This piece joins the thigh to a prosthetic knee's axle. Datum: the knee axis, along x; y forward, z up, leg straight.

- Axle: 12 mm, in two bushes 14 mm outside and 12 long. Cheeks at x = ±32, with a 1.5 mm thrust washer each side and 0.3 mm total play.
- Pyramid: seats at z = 22, with a spigot 14 x 2 and a 3 mm dowel at x = 10.5. An M8 screw with a 13 mm head pulls it down from below with 15.6 kN.
- Stops: four 12 mm bumpers at y = 24, x = ±7 and ±21, tops at z = -9.5. They push up with 3,600 N per step. A fifth faces the rear at x = 0, z = -19.5, with its face at y = 14, and stops the piece at 120 degrees of flexion.
- Damper: eye 10 mm wide on a 6 mm pin, 21 long, 31 mm from the axis and 22 degrees above the rear horizontal. M3 screws with 7 mm washers hold the pin.

Wet use, 200 a year, no castings.

The pyramid's screw settles the material. Its head presses on 76 mm² with 15.6 kN, or 205 MPa, so I mill the piece from 7075-T6 and anodise it.

The hub is 60.7 mm wide, which leaves the washers their play. A hood 56 mm wide reaches forward over all four bumpers and lands on them with a flat underside. A pocket of 36 x 25 mm, open below, lets the screw in. It stops at x = ±18, just short of the bushes, and leaves a 7 mm plate under the pyramid, or 4.7 mm under the spigot. The screw's head shears that with 15,600 / (π × 13 × 4.7) = 81 MPa. A 1.5 mm radius runs round the pocket's floor, where every step loads it.

To the rear the body tapers to a nose with a 10.6 mm slot, 0.3 mm clear on each side of the eye. The nose's underside lands on the fifth bumper at 120 degrees of flexion. Counterbores of 7.5 mm end at x = ±10.5, level with the pin's ends, and take the washers.

The model, in FreeCAD:

```python
"""Head."""

import math
import FreeCAD as App
import Part
from FreeCAD import Vector

KNEE_Z = 196
CRANK, CRANK_RISE = 31, 22  # knee axis to rod pin, and its angle above the rear horizontal with the knee straight
BRIDGE_TOP = 182
GAP_HALF = 32
BUMPER_H = 4
SHIM_T = 0.5
AXLE_D = 12
WASHER_T = 1.5
END_PLAY = 0.3
HUB_R, HUB_HALF = 15, GAP_HALF - WASHER_T - END_PLAY / 2
HOOD_R, HOOD_HALF, HOOD_BACK, HOOD_TANGENT, HEAD_TOP = 24.5, 28, -4, 18, 22
STOP_Z = BRIDGE_TOP + SHIM_T + BUMPER_H - KNEE_Z
NOSE_ROWS = [(6, 26, 23.5, 13.3, 2.1, 3.6), (38, 11.5, 6.2, 8.8, 2.3, 2.3)]  # along the crank: half width, top, bottom, fullness above and below
NOSE_R = 37
SLOT_W, SLOT_END = 10.6, [(14, 27), (24, -16)]
PIN_D = 6
PIN_SEAT = 10.5
PIN_RECESS_D = 7.5
KNEE_BUSH = (AXLE_D, 14, 12)
POCKET = (36, 25)
POCKET_Y = 3
POCKET_R = 6.5
BOLT_SEAT = 15
BOLT_HOLE_D = 8.5
POCKET_FLOOR_R = 1.5
SPIGOT_D = 14
SPIGOT_H = 2
DOWEL_D = 3
DOWEL_X = 10.5
DOWEL_IN = 5
DOWEL_PRESS, DOWEL_PILOT_D = 0.02, 2.7  # the dowel stands on the step, and is driven out through the pilot hole
LEAD = 0.5
X = Vector(1, 0, 0)


def polar(r, degrees):
    return r * math.cos(math.radians(degrees)), r * math.sin(math.radians(degrees))


PIN_Y, PIN_Z = polar(CRANK, 180 - CRANK_RISE)


def oval(u, half_width, ahead, behind, full_ahead, full_behind, count=24):
    """A smooth section, from an ellipse (fullness 2) to nearly square (6)."""
    points = []
    for k in range(count):
        x, y = polar(1, 360 * k / count - 90)
        depth, n = (ahead, full_ahead) if y > 0 else (behind, full_behind)
        r = (abs(x / half_width) ** n + abs(y / depth) ** n) ** (-1 / n)
        points.append(Vector(r * x, *on_crank(u, r * y)))
    curve = Part.BSplineCurve()
    curve.interpolate(Points=points, PeriodicFlag=True, Parameters=list(range(count + 1)))
    return Part.Wire([curve.toShape()])


def pocket_room(depth):
    """What a cutter with a corner radius takes out over a floor."""
    length, width = POCKET
    room = Part.makeBox(length, width, depth, Vector(-length / 2, POCKET_Y - width / 2, BOLT_SEAT - depth))
    room = room.makeFillet(POCKET_R, [e for e in room.Edges if e.BoundBox.ZLength > 1])
    return room.makeFillet(POCKET_FLOOR_R, [e for e in room.Edges if e.CenterOfMass.z > BOLT_SEAT - 0.01])


def on_crank(u, v):
    """(y, z) of a point of the head that lies u along the crank and v above it."""
    (uy, uz), (vy, vz) = polar(u, 180 - CRANK_RISE), polar(v, 90 - CRANK_RISE)
    return uy + vy, uz + vz


def head_nose():
    nose = Part.makeLoft([oval(*row) for row in NOSE_ROWS], True)
    return nose.common(Part.makeCylinder(NOSE_R, 4 * HUB_HALF, Vector(-2 * HUB_HALF, 0, 0), X))


def head_hood():
    y, z = polar(HOOD_R, HOOD_TANGENT)
    front = y + (z - STOP_Z) * math.tan(math.radians(HOOD_TANGENT))
    start = Vector(0, y, z)
    back = Vector(0, HOOD_BACK, math.sqrt(HOOD_R ** 2 - HOOD_BACK ** 2))
    arc = Part.Arc(back, Vector(0, 0, HOOD_R), start).toShape()
    lines = Part.makePolygon([start, Vector(0, front, STOP_Z), Vector(0, HOOD_BACK, STOP_Z), back])
    outline = Part.Face(Part.Wire([arc] + lines.Edges))
    outline.translate(Vector(-HOOD_HALF, 0, 0))
    return outline.extrude(Vector(2 * HOOD_HALF, 0, 0))


def head_body():
    """The head without its pocket, slot and holes."""
    hub = Part.makeCylinder(HUB_R, 2 * HUB_HALF, Vector(-HUB_HALF, 0, 0), X)
    body = hub.fuse(head_hood()).fuse(head_nose())
    body = body.cut(Part.makeBox(100, 100, 10, Vector(-50, -50, HEAD_TOP)))
    return body.removeSplitter()


def drill(diameter, depth, x=0):
    """A hole down from the top of the head."""
    return Part.makeCylinder(diameter / 2, depth, Vector(x, 0, HEAD_TOP - depth))


def make_head():
    head = head_body()

    # Seats of the knee bushes and the rod pin
    head = head.cut(Part.makeCylinder(KNEE_BUSH[1] / 2, 4 * HUB_HALF, Vector(-2 * HUB_HALF, 0, 0), X))
    head = head.cut(Part.makeCylinder(PIN_D / 2, 4 * HUB_HALF, Vector(-2 * HUB_HALF, PIN_Y, PIN_Z), X))
    for side in (-1, 1):
        head = head.cut(Part.makeCylinder(PIN_RECESS_D / 2, 20, Vector(side * PIN_SEAT, PIN_Y, PIN_Z), X * side))
        head = head.cut(Part.makeCone(KNEE_BUSH[1] / 2 + LEAD, KNEE_BUSH[1] / 2, LEAD,
                                      Vector(side * HUB_HALF, 0, 0), X * -side))

    # Pocket for the centre bolt, and the pyramid's seat
    head = head.cut(pocket_room(2 * HOOD_R))
    head = head.cut(drill(BOLT_HOLE_D, HEAD_TOP))
    head = head.cut(drill(SPIGOT_D, SPIGOT_H + 0.3))
    head = head.cut(drill(DOWEL_D - DOWEL_PRESS, DOWEL_IN, DOWEL_X))
    head = head.cut(drill(DOWEL_PILOT_D, HEAD_TOP - BOLT_SEAT + 1, DOWEL_X))

    # Slot for the rod's eye
    corners = [Vector(-SLOT_W / 2, *on_crank(u, v))
               for u, v in (*SLOT_END, (50, SLOT_END[1][1]), (50, SLOT_END[0][1]))]
    slot = Part.Face(Part.makePolygon(corners + corners[:1])).extrude(Vector(SLOT_W, 0, 0))
    return head.cut(slot).removeSplitter()


result = make_head()
Part.show(result)
```
